This plate closes the underside of a welded steel vacuum chamber, whose bent shell leaves a long gap at the bottom.

- The gap is 441.5 mm wide and 1,142 mm long, between straight edges of 4.76 mm mild steel plate. The inside must end up flush.
- Both long seams must be vacuum-tight and as strong as the plate. They can be reached from both sides at this stage.
- The plate must hold its own place in the gap while it is being joined.
- Outside air presses on it with 1.013 bar. Inside, it is backed by frames centred 225, 455, 685 and 915 mm from the front edge, and by a frame and a wall at the two ends. Keep at least 1.5 on yield.
- Bosses for four levelling feet are welded underneath, 200 mm either side of the middle.
- 100 a year.

The longest span is 230 mm between frames. In 4.76 mm S235, the shell's own plate, the air gives 0.1013 x 230² / 12 = 447 N·mm per mm and 118 MPa, a factor of 2.0. Equal thickness also keeps the inside flush and makes both seams plain square butts.

For the weld to go right through, I want a 1.5 mm root gap on each side, so the plate is 438.5 mm wide. Loose spacers would have to be set and pulled out again. Instead, each long edge has five nibs, 8 mm long and 1.5 mm proud, spread from end to end. Across the nibs the plate measures 441.5 mm, so it drops in centred with the gap already set. The nibs melt into the tacks.

The laser cuts the whole outline, nibs included, and nothing needs bending or machining.

The model, in FreeCAD:

```python
"""Floor. The origin is the middle of its underside; the front edge is at y = -571."""

import FreeCAD as App
import Part
from FreeCAD import Vector

WALL = 4.76
LENGTH = 1150
SHELL_LENGTH = LENGTH - 8  # the rear wall stands out, for an open corner weld that fuses right through
FLOOR_SEAMS = 440
ROOT_GAP = 1.5  # at each long seam
NIBS, NIB = 5, 8  # on each edge of the floor: they set the root gap, and melt into the tacks

width = FLOOR_SEAMS - ROOT_GAP
nib_width = FLOOR_SEAMS + ROOT_GAP
pitch = (SHELL_LENGTH - NIB) / (NIBS - 1)

floor = Part.makeBox(width, SHELL_LENGTH, WALL, Vector(-width / 2, -SHELL_LENGTH / 2, 0))
nibs = [
    Part.makeBox(nib_width, NIB, WALL, Vector(-nib_width / 2, -SHELL_LENGTH / 2 + i * pitch, 0))
    for i in range(NIBS)
]

result = floor.multiFuse(nibs).removeSplitter()
Part.show(result)
```
